This part closes the open side of a 220 mm high track channel at its front end and holds a hollow-shaft gear motor against turning. A 30 mm drive shaft comes through at mid-height, 160 mm from the channel's end. The motor hangs on that shaft and is held by two M12 bolts through rubber bushes; measured from the shaft, one is 128 mm toward the channel's end and 70 mm down, the other 93 mm the opposite way and 70 mm up. The peak torque is 257 N m. Behind the part, on the channel's web, a shaft bearing has two M12 bolts, 58.5 mm either side of the shaft, whose heads must stay within reach of a socket. Ten are needed a year.

The motor's weight stays on the shaft, so the plate takes only the torque. The two bolts are 262 mm apart, and each sees about 257 / 0.262 = 0.98 kN.

A laser-cut plate of S235, 320 x 220 x 15, is welded to the channel's flange tips. It is as high as the channel and ends flush with it, with the shaft in its middle. The bolts thread straight into the plate, so no nuts have to be held behind it. Fifteen millimetres takes a full diameter of thread, with a little to spare.

The shaft hole is 45 across, 7.5 clear all round. Two 36 mm holes lie in line with the bearing's bolts and let a socket through. They leave 18 mm of steel toward the shaft hole.

CAD program (FreeCAD, mm):

```python
"""Winch plate."""

import FreeCAD as App
import Part
from FreeCAD import Vector

MEDIUM = 15
SHAFT_HOLE = 45
UNIT_BOLTS = 117
CHANNEL_W = 220
WINCH_PLATE_L = 320
WINCH_BOLTS = [(-128, -70), (93, 70)]


def drill(shape, d, *spots):
    holes = [Part.makeCylinder(d / 2, MEDIUM + 2, Vector(x, y, -MEDIUM / 2 - 1)) for x, y in spots]
    return shape.cut(holes)


def pair(span, x=0, y=0):
    """Two spots, span apart along x."""
    return [(x - span / 2, y), (x + span / 2, y)]


plate = Part.makeBox(WINCH_PLATE_L, CHANNEL_W, MEDIUM, Vector(-WINCH_PLATE_L / 2, -CHANNEL_W / 2, -MEDIUM / 2))
plate = drill(plate, SHAFT_HOLE, (0, 0))
plate = drill(plate, 12, *WINCH_BOLTS)
plate = drill(plate, 36, *pair(UNIT_BOLTS))  # for the socket that tightens the bearing's bolts

result = plate
Part.show(result)
```
